Needed: 240 a year of the side plate of a small servo lift, which raises a roller under long steel tubes. Two of them stand forward from the lift's back plate and hold the roller between them.

Measure forward from the back plate's front face and up from its lower edge.

- Back plate: 310 high, 480 wide. The inner faces of the two side plates are 456 apart.
- Roller axle: 163 forward, 260 up, with an M8 thread in each end.
- A shelf for an air cylinder rests on top at height 310, from 13 to 103 forward.
- The deck opening ends 258 forward, and 252 to each side of the lift's middle.
- Load: 1,500 N on the roller, shared by two plates; the cylinder pushes 480 N sideways.
- The whole lift travels 440 mm, so weight counts.

Each plate carries 750 N at 163 mm from its root. I cut it by laser from 12 mm S235, 208 x 310, so that it meets the back plate over its full height and gives the shelf a straight top edge. With 12 mm outside the 456 gap, it clears the deck opening by 12 mm.

The axle needs only one 9 mm hole, 163 forward and 260 up, for an M8 screw into its end.

A 40 x 170 window takes 0.6 kg off the moving lift. Above it an 80 mm strip remains. Even if that strip took the whole moment at the window's rear edge, the stress would be 750 x 100 / 12,800 = 6 N/mm². The front top corner is cut off by 20 mm. The part stays flat, so it needs no bending.

CAD program (OpenSCAD, mm):

```openscad
// Lift cheek. The back plate's front face is at x = 58 and forward is -x; z is up from the lower edge.

$fn = 96;

CLEAR_8 = 9;
TUBE_D = 100;
AXIS_Z = 1070;
LIFT_X = 58;
LIFT_Z = 720;
LIFT_TOP = 1030;
CHEEK_T = 12;
CHEEK_BACK = -150;
ROLLER_X = -105;
ROLLER_D = 80;
ROLLER_Z = AXIS_Z - (TUBE_D + ROLLER_D) / 2;
eps = 0.01;

module span(u0, u1, v0, v1, r) {
    translate([u0 + r, v0 + r])
        offset(r = r)
            square([u1 - u0 - 2 * r, v1 - v0 - 2 * r]);
}

module lift_cheek() {
    top = LIFT_TOP - LIFT_Z;
    difference() {
        rotate([90, 0, 0])
            linear_extrude(height = CHEEK_T, center = true)
                difference() {
                    polygon([
                        [CHEEK_BACK, 0],
                        [LIFT_X, 0],
                        [LIFT_X, top],
                        [CHEEK_BACK + 20, top],
                        [CHEEK_BACK, top - 20]
                    ]);
                    span(-45, -5, 60, top - 80, 19);
                }
        translate([ROLLER_X, 0, ROLLER_Z - LIFT_Z])
            rotate([90, 0, 0])
                cylinder(d = CLEAR_8, h = CHEEK_T + 2 * eps, center = true);
    }
}

lift_cheek();
```
